This part turns the knee drive's torque into spring compression. Datum: its underside and axis.

Below is a 42 mm flange with a 16.98 mm spigot 2 mm high, bored 15.2 mm for the nut's boss. On a 25 mm circle it has six M3 threads, 25° either side of each roller, and a 3 mm dowel midway between two rollers.

Three rollers, 11 mm across, lie radially between radii 17.05 and 20.95, 120° apart. At rest their axes are 14.5 mm up. One spring presses them down with 29 to 380 N in all. Torque must equal spring force x 0.1 m x twist in radians, both ways, with a hard stop at 25°.

A 33.2 mm nut turns inside, above 5.3 mm. Under it, from 3.3 mm, are a 24.6 mm hub and on it three claws midway between rollers: centre radius 14.3, end radius 2.3, end centres ±17.8°. Its 14.6 mm boss reaches down to 0.5 mm. Worst torque is 16.5 N m. Two a year, greased.

Torque is force times the rate of lift, so the lift must be 0.05 m x twist squared: a parabola that reaches 9.5 mm at 25°. On a straight flank the spring's preload would only set a threshold torque, not the stiffness.

The part is a 42 mm cup with a 4 mm wall, and the three tracks are cut into the wall's rim. They run on to 29°, past the stop. At full lift the roller's axis is level with the 24 mm high rim, and the contact is still about 2 mm below it.

Three dogs, 2 mm high on a 3 mm floor, meet the claws at 25° in round hollows of 2.5 mm radius. At 16.5 N m each takes 16.5 / 0.0143 / 3 = 385 N. A 17 mm bore fits the spigot and clears the nut's boss.

Rolling contact asks for a hard skin, hence case-hardened 16MnCr5. The cup is turned, tracks and dogs are milled, and bore and underside are ground after hardening.

CAD program (build123d, mm):

```python
"""Cam disk. The origin lies on the axis, at the underside; CAM_BOTTOM and ROLLER_Z are heights from the knee axis, and only their difference counts here."""

import math
from build123d import *

TWIST = 25  # of the nut in the cam, each way
LEAD_IN = 0.3
CLEAR = {2: 2.4, 3: 3.4, 5: 5.5, 6: 6.6}  # ISO 273 medium
SINK_M3 = 6.72
CAM_D, CAM_WALL, CAM_BOTTOM, CAM_H, CAM_FLOOR, CAM_FILLET = 42, 4, -112.5, 24, 3, 0.4
TRACKS = 3
TRACK_SPAN = 29
MIDWAY = 180 / TRACKS  # between two tracks
CAM_LIFT = 9.5  # at full twist; the flanks are curved all the way, hollower than a straight one
SPIGOT_D = 17
CAM_PCD = 25
CAM_SCREW_SPLAY = 25
DOWEL_HOLE = 3.1
CAM_SCREW_WAYS = [360 * k / TRACKS + side * CAM_SCREW_SPLAY for k in range(TRACKS) for side in (-1, 1)]  # from the first track
STOP_R = 14.3  # middle of the claws, and of the gaps between the dogs
DOG_H, DOG_IN, DOG_END_R, DOG_TIP_R, GAP_HALF = 2, 13.7, 2.5, 0.5, 42
ROLLER_Z = -98
ROLLER_D = 11
ROLLER_IN, TRACK_R = CAM_D / 2 - CAM_WALL, ROLLER_D / 2 + 0.015
LOW = (Align.CENTER, Align.CENTER, Align.MIN)
HIGH = (Align.CENTER, Align.CENTER, Align.MAX)


def sin(angle):
    return math.sin(math.radians(angle))


def cos(angle):
    return math.cos(math.radians(angle))


def polar(radius, angle, centre=(0, 0)):
    return centre[0] + radius * cos(angle), centre[1] + radius * sin(angle)


def arc(centre, radius, start, end):
    ThreePointArc(*[polar(radius, a, centre) for a in (start, (start + end) / 2, end)])


def seat(d, depth, lead=LEAD_IN):
    """A bore with its lead-in."""
    Cylinder(d / 2, depth, align=HIGH, mode=Mode.SUBTRACT)
    Cone(d / 2 - lead, d / 2 + lead, 2 * lead, align=HIGH, mode=Mode.SUBTRACT)


def from_below(x, y, z):
    return Location((x, y, z), (180, 0, 0))


def rims(part, radius):
    return [e for e in part.edges().filter_by(GeomType.CIRCLE) if abs(e.radius - radius) < 1e-4]


def rim(part, radius, z):
    return [e for e in rims(part, radius) if abs(e.arc_center.Z - z) < 1e-4]


def lift(twist):
    """How far the rollers climb, and the rate per radian: a parabola, on which the preload sets the stiffness at every twist."""
    return CAM_LIFT * (twist / TWIST) ** 2, 2 * CAM_LIFT * twist / TWIST / math.radians(TWIST)


def track_point(twist, station, radius=TRACK_R):
    """Where a roller touches the track that is centred on +x, at a station along its axis."""
    height, rate = lift(twist)
    lean = math.atan2(rate, station)
    x, y = polar(radius * math.sin(lean), twist + 90, polar(station, twist))
    return x, y, ROLLER_Z - CAM_BOTTOM + height - radius * math.cos(lean)


TRACK_STATIONS = (ROLLER_IN - 2, CAM_D / 2 + 0.2)
TRACK_TWISTS = range(-TRACK_SPAN, TRACK_SPAN + 1)


def lobed_outline(hub, end_r, half, blend):
    """A round middle, with a round-ended lobe between each two tracks."""
    with BuildLine() as middle:
        arc((0, 0), STOP_R, -half, half)
    with BuildSketch() as plan:
        Circle(hub)
        with PolarLocations(0, TRACKS, MIDWAY):
            SlotArc(middle.edge(), 2 * end_r)
        fillet([v for v in plan.vertices() if abs(math.hypot(v.X, v.Y) - hub) < 1e-4], blend)
    return plan.sketch


def dog_pocket():
    return lobed_outline(DOG_IN, DOG_END_R, GAP_HALF, DOG_TIP_R)


with BuildPart() as cam:
    Cylinder(CAM_D / 2, CAM_H, align=LOW)
    with Locations((0, 0, CAM_FLOOR + DOG_H)):
        Cylinder(CAM_D / 2 - CAM_WALL, CAM_H, align=LOW, mode=Mode.SUBTRACT)
    fillet(rim(cam, CAM_D / 2 - CAM_WALL, CAM_FLOOR + DOG_H), CAM_FILLET)
    with BuildPart(mode=Mode.SUBTRACT) as pocket:  # between the dogs
        extrude(Pos(0, 0, CAM_FLOOR) * dog_pocket(), amount=CAM_H)
        fillet(pocket.edges().group_by(Axis.Z)[0], CAM_FILLET)
    with Locations(*[(*polar(CAM_PCD / 2, a), CAM_FLOOR) for a in CAM_SCREW_WAYS]):
        CounterSinkHole(CLEAR[3] / 2, SINK_M3 / 2, CAM_FLOOR, 90)
    with Locations(from_below(0, 0, 0)):
        seat(SPIGOT_D, CAM_FLOOR)
    with Locations(polar(CAM_PCD / 2, MIDWAY)):
        Hole(DOWEL_HOLE / 2, CAM_FLOOR)
    along = [math.dist(track_point(a, ROLLER_IN), track_point(b, ROLLER_IN)) for a, b in zip(TRACK_TWISTS, TRACK_TWISTS[1:])]
    marks = [sum(along[:k]) for k in range(len(TRACK_TWISTS))]
    track = Face.make_surface_from_curves(*[Edge.make_spline([track_point(a, s) for a in TRACK_TWISTS], parameters=marks) for s in TRACK_STATIONS])
    with PolarLocations(0, TRACKS):
        add(Solid.extrude(track, (0, 0, CAM_H)), mode=Mode.SUBTRACT)

result = cam.part
```
